Behind the thin diaphragm of a chemical valve, a soft layer must spread the closing force evenly over the weir. Heights are from the plane under the diaphragm's rim.

- Diaphragm: 0.7 mm web, dished 5.5 mm over 44 mm; central boss 11 mm across, up to 10 mm, with a 2.5 mm foot radius. Its rim lip starts at radius 25.5 mm.
- Rim clamp: flat face at 3.2 mm, with a ridge 0.3 mm lower at radii 22.4 to 23.5.
- Pusher: a domed face parallel to the diaphragm, 3.4 mm above its wetted side. Round the boss it has a 14.7 mm well whose roof is at 12.7 mm.
- A 6 mm stud passes through the middle.
- 1,050 N closing force, 8 mm travel, up to 90 °C, traces of acid and ammonia vapour. 6,000 a year.

I choose EPDM of 70 Shore A, which stands hot water, acids and ammonia, and press it in a shut mould.

The layer is 3 mm thick everywhere that it carries load. Between web and pusher there is 2.7 mm, so it starts with 0.3 mm of squeeze. At the rim the gap is 2.5 mm, a squeeze of 0.5, and the ridge takes another 0.3 to keep the inner sealing land loaded.

A plain disc with a hole for the boss would leave the middle of the weir unpressed. So a hood covers the boss, with a 1 mm wall and 3 mm on top, and fits the pusher's well with room to bulge. The outside is 50.4 mm across, 0.3 mm a side inside the lip. The stud has a 6.6 mm hole.

The model, in build123d:

```python
"""Backing cushion. Its hood covers the diaphragm's boss, so that the whole weir is pressed through the same thickness of rubber."""

from math import atan, cos, sin
from build123d import *

RIM_D = 55
DISH_R, DISH_H, DISH_BLEND = 22, 5.5, 20
WEB_T = 0.7
LIP_W = 2
BOSS_D = 11
BOSS_H = 10
BOSS_BLEND = 2.5
CUSHION_T = 3
HOOD_WALL = 1
STUD_D = 6
ON_BASE = (Align.CENTER, Align.CENTER, Align.MIN)


def dish(offset):
    """The weir's crest, raised by offset: its centre, turning point and rim, and the radii between them."""
    radius = (DISH_R**2 + DISH_H**2) / (2 * DISH_H) - DISH_BLEND - offset
    angle, low = 2 * atan(DISH_H / DISH_R), offset - DISH_H
    turn = (radius * sin(angle), low + radius * (1 - cos(angle)))
    return (0, low), turn, (DISH_R, offset), radius, DISH_BLEND + offset


def dished(offset, reach, level):
    """The half section between the raised crest and a level over or under it."""
    centre, turn, rim, radius, blend = dish(offset)
    with BuildSketch(Plane.XZ) as sketch:
        with BuildLine():
            RadiusArc(centre, turn, -radius)
            RadiusArc(turn, rim, blend)
            Polyline(rim, (reach, offset), (reach, level), (0, level), centre)
        make_face()
    return sketch.sketch


def boss_on_web(level):
    """The half section under the diaphragm's dry face, down to a level."""
    with BuildSketch(Plane.XZ) as section:
        add(Plane.XZ.to_local_coords(dished(WEB_T, RIM_D / 2 - LIP_W, level)))
        with Locations((0, level)):
            Rectangle(BOSS_D / 2, BOSS_H - level, align=Align.MIN)
        fillet(section.vertices().sort_by_distance((BOSS_D / 2, WEB_T - DISH_H))[0], BOSS_BLEND)
    return section.sketch


with BuildPart() as cushion:
    revolve(dished(WEB_T + CUSHION_T, RIM_D / 2 - LIP_W - 0.3, -DISH_H))
    with Locations((0, 0, -DISH_H)):
        Cylinder(BOSS_D / 2 + HOOD_WALL, DISH_H + BOSS_H + CUSHION_T, align=ON_BASE)
    revolve(boss_on_web(-2 * DISH_H), mode=Mode.SUBTRACT)
    Hole(STUD_D / 2 + 0.3)

result = cushion.part
```
